Each end of a robot's vertical lift shaft needs a stop that meets a rubber buffer ring, 31 mm outside and 18 mm inside, under a peak thrust of 300 N plus the blow of an overrun. The shaft is 16 mm across and has a groove for a 1.6 mm round-wire snap ring, which stands half out of it on the side away from the buffer; measured from the wire's centre, the buffer must be met at 6.2 mm, and at the upper end the shaft ends 1.8 mm the other way. The upper stop dips into a 35 mm opening, a fitter must be able to take both stops off with hand tools, and 1,200 are needed a year.

Friction alone could slip under a blow, so the snap ring takes the thrust and the collar only has to stay put. The distances give the height: 6.2 + 1.8 = 8 mm, flush with the shaft's top. The outside is 31 mm, which covers the buffer and leaves 2 mm all round in the opening.

A recess 17.7 mm across and 2.6 mm deep surrounds the wire. The ring measures 17.6 mm in its groove, so it can't spread and jump out. I cut the recess into both faces, so one piece serves either end and can't be fitted the wrong way round. A 2.8 mm land is left between them to grip the shaft.

A 1 mm slit and one M3 screw close the collar. It is turned from 6061-T6 bar, then drilled and slit.

CAD program (CadQuery, mm):

```python
"""Stop collar. A snap ring in the shaft takes the blow; the recess keeps the ring in its groove.
One end face lies on z = 0; the wire's centre is 1.8 mm inside the face away from the buffer."""

import cadquery as cq

CLEAR = {3: 3.4, 4: 4.5, 8: 9}
SINK = {3: 6, 4: 7.5}  # counterbores
SHAFT_D = 16
COLLAR_D = 31
COLLAR_H = 8
COLLAR_SLIT = 1
COLLAR_SCREW_X = 11.75
COLLAR_SEAT_Y = 5
SNAP_WIRE = 1.6
SNAP_DEPTH = 2.6


def half_section(points):
    """The section of a turned piece, from (radius, z) corners."""
    return cq.Workplane("XZ").polyline(points).close()


def ring_section(bore, outside, z0, z1, edge=0.0):
    a, b = bore / 2, outside / 2
    if not edge:
        return [(a, z0), (b, z0), (b, z1), (a, z1)]
    return [(a + edge, z0), (b - edge, z0), (b, z0 + edge), (b, z1 - edge), (b - edge, z1), (a + edge, z1), (a, z1 - edge), (a, z0 + edge)]


RECESS_R = (SHAFT_D + SNAP_WIRE) / 2 + 0.05
COLLAR_OUTSIDE = ring_section(0, COLLAR_D, 0, COLLAR_H, 0.3)[1:5]
COLLAR_RECESS = [(RECESS_R + 0.3, 0), (RECESS_R, 0.3), (RECESS_R, SNAP_DEPTH), (SHAFT_D / 2, SNAP_DEPTH)]
COLLAR_INSIDE = [(r, COLLAR_H - z) for r, z in COLLAR_RECESS] + COLLAR_RECESS[::-1]
COLLAR_SCREW = cq.Workplane("XZ", origin=(COLLAR_SCREW_X, COLLAR_SEAT_Y, COLLAR_H / 2))

collar = (
    half_section(COLLAR_OUTSIDE + COLLAR_INSIDE)
    .revolve(360, (0, 0, 0), (0, 1, 0))
    .cut(cq.Workplane("XY").box(COLLAR_D, COLLAR_SLIT, COLLAR_H, centered=(False, True, False)))
    .cut(COLLAR_SCREW.circle(SINK[3] / 2).extrude(-COLLAR_D))
    .cut(COLLAR_SCREW.circle(CLEAR[3] / 2).extrude(COLLAR_SEAT_Y))
    .cut(COLLAR_SCREW.circle(1.5).extrude(COLLAR_D))
)

result = collar
```
